Each tray level of a delivery robot hangs between two uprights, and this part joins the tray's carrier plate to one of them. With the datum on the upright's face, at its centre line and level with the carrier's underside, the upright is a 60 mm wide slotted profile that takes M5 screws 20 mm to each side and 23 mm down; the carrier's two M5 countersunk screws come down 20 mm to each side and 36 mm out. A trim panel leaves an opening 61 mm wide, from 1.7 mm above the datum to 35.7 below. One piece may have to carry a level's whole 98 N, and half of a 16 N m pitching moment when the load lies forward. 1,600 a year, in view, wiped with wet cloths.

A plain angle does this job: a leg on the upright and a shelf under the carrier, laser-cut from S235 and bent once. It is as wide as the profile, 60 mm, so both outer slots of its three hold it.

Strength is not what sets the thickness. 98 N at 36 mm gives 3.5 N m, or 17 MPa across the leg's screw holes, where 49 × 5 mm is left, and 8 N m of twist puts about 17 MPa of shear in the shelf. The 5 mm is for the threads: the carrier's M5 screws get six turns in the shelf, with no loose nuts to hold under a tray.

The pitching moment loads the leg's screws, 40 mm apart, crosswise with 8/0.04 = 200 N each.

The shelf reaches 50 mm out, 14 beyond its threads. The leg hangs down 34 mm, 11 below its screws, and stays inside the trim panel's opening. Black powder coat suits wet cleaning; the threads are plugged while it is applied. Square corners and sharp cut edges could cut a hand that wipes there, and the coat would thin on them and let rust start. So the four free corners of shelf and leg have a 3 mm radius, and the outline's edges are broken by 0.5 mm on both faces, in the flat, before bending and coating. The holes keep their edges: screws fill or cover them, and a break at both ends of the threads would cost more than one of the six turns.

CAD program (OpenSCAD, mm):

```openscad
// Tray bracket. The origin lies on the upright's face, at its centre line, level with the carrier's underside; the shelf reaches toward +y.

$fn = 96;

SIDES = [-1, 1];  // left, right
CLEAR = 5.5;  // clearance hole, M5
CORE_CELL = 20;
BRACKET_T = 5;
BRACKET_REACH = 50;
BRACKET_DROP = 34;
BRACKET_BOLT = 23;
BRACKET_SCREW = 36;
BRACKET_CORNER = 3;  // a hand meets the bracket when it wipes there, and the coat must hold
BRACKET_EDGE = 0.5;

WIDTH = 3 * CORE_CELL;
BEND = 2 * BRACKET_T;  // outer radius; the inner one is one thickness
EPS = 0.01;


// Outline of a leg that runs from the bend toward +y, with its two free corners rounded.
module outline(length, inset = 0) {
    hull() {
        translate([-WIDTH / 2 + inset, -EPS])
            square([WIDTH - 2 * inset, 1]);
        for (s = SIDES)
            translate([s * (WIDTH / 2 - BRACKET_CORNER), length - BRACKET_CORNER])
                circle(BRACKET_CORNER - inset);
    }
}

// A flat leg, chamfered on all edges but those at the bend.
module leg(length) {
    hull() {
        linear_extrude(BRACKET_T)
            outline(length, BRACKET_EDGE);
        translate([0, 0, BRACKET_EDGE])
            linear_extrude(BRACKET_T - 2 * BRACKET_EDGE)
                outline(length);
    }
}

// The quarter turn between the legs, with the same chamfers along its sides.
module bend() {
    translate([0, BEND, -BEND])
        rotate([90, 0, 90])
            rotate([0, 0, 90])
                rotate_extrude(angle = 90)
                    translate([BEND - BRACKET_T / 2, 0])
                        hull() {
                            square([BRACKET_T, WIDTH - 2 * BRACKET_EDGE], center = true);
                            square([BRACKET_T - 2 * BRACKET_EDGE, WIDTH], center = true);
                        }
}

// Round holes through one thickness, upward from z = 0.
module holes(y, d) {
    for (s = SIDES)
        translate([s * CORE_CELL, y, -EPS])
            cylinder(d = d, h = BRACKET_T + 2 * EPS);
}


difference() {
    union() {
        translate([0, BEND, -BRACKET_T])
            leg(BRACKET_REACH - BEND);
        bend();
        translate([0, 0, -BEND])
            rotate([-90, 0, 0])
                leg(BRACKET_DROP - BEND);
    }
    // the holes stay unbroken
    translate([0, 0, -BRACKET_T])
        holes(BRACKET_SCREW, 5);
    rotate([-90, 0, 0])
        holes(BRACKET_BOLT, CLEAR);
}
```
